The bed of a laser cutter is a row of 27 loose blades, each 4 mm thick and 38 mm high, at 50 mm pitch about the middle. Five supports carry them, so 1500 a year. Each support is fixed to the front of a welded 50.8 mm square tube, 1395 mm long between side beams, which has M6 threads at mid-height, -575, 25 and 575 mm from its middle. The blades' tops must lie 41 mm above the tube's top, and each support must be adjustable by 2 mm up and down to take out weld distortion. It carries up to 500 N, amid smoke, dross and stray beam. Blades are lifted out by hand for cleaning.

A slotted strip on edge holds all the blades upright and lets each be lifted out. I cut it by laser from 3.04 mm DC01, 1375 x 64 mm, which leaves 10 mm at each end for getting it in between the beams.

The slots are 4.4 mm wide, so a 4 mm blade drops in freely and leans little. They are 22 mm deep, and the blades stand 16 mm proud, which keeps the comb's edge away from the cut. A blade's underside then passes 3 mm above the tube.

The three screw holes are upright slots, 6.6 x 11.6 mm, which give an M6 screw 5.6 mm of travel, ±2.8 mm, for levelling. At the lowest setting the blades still clear the tube by 0.2 mm. The screws lie midway between blades, so each slot hole has full metal above it. Shared by three M6 screws, 500 N is about 170 N each, which friction holds.

The model, in FreeCAD:

```python
"""Blade comb. Zero at the middle of its top edge, on the face against the tube and 25 mm above the tube's top; the upright screw slots let it be levelled."""

import FreeCAD as App
import Part
from FreeCAD import Vector

BRACKET = 3.04
CLEAR = {3: 3.4, 4: 4.5, 5: 5.5, 6: 6.6, 8: 9.0}
HALF_W = 850
BEAM_W = 152.4
INNER = HALF_W - BEAM_W
BEARER, BEARER_TOP = 50.8, 587
BED_TOP = 628
BLADE_H = 38
BLADE_T = 4
BLADE_PITCH = 50
BLADES = 27
BLADE_Y = [BLADE_PITCH * (k - (BLADES - 1) / 2) for k in range(BLADES)]
COMB_H, COMB_TOP, COMB_SCREWS, COMB_SCREW_Z = 64, 612, (-575, 25, 575), BEARER_TOP - BEARER / 2


def upright_slot(y, z, length, width):
    """Slot through the comb, with length between the centres of its round ends."""
    r = width / 2
    low, high = z - length / 2, z + length / 2
    a, b = Vector(0, y - r, low), Vector(0, y - r, high)
    c, d = Vector(0, y + r, high), Vector(0, y + r, low)
    wire = Part.Wire([
        Part.LineSegment(a, b).toShape(),
        Part.Arc(b, Vector(0, y, high + r), c).toShape(),
        Part.LineSegment(c, d).toShape(),
        Part.Arc(d, Vector(0, y, low - r), a).toShape(),
    ])
    return Part.Face(wire).extrude(Vector(BRACKET, 0, 0))


width = 2 * INNER - 20
comb = Part.makeBox(BRACKET, width, COMB_H, Vector(0, -width / 2, -COMB_H))

notch_w = BLADE_T + 0.4
notch_h = COMB_TOP - BED_TOP + BLADE_H
cuts = [Part.makeBox(BRACKET, notch_w, 2 * notch_h, Vector(0, y - notch_w / 2, -notch_h)) for y in BLADE_Y]
cuts += [upright_slot(y, COMB_SCREW_Z - COMB_TOP, 5, CLEAR[6]) for y in COMB_SCREWS]

result = comb.cut(cuts)
Part.show(result)
```
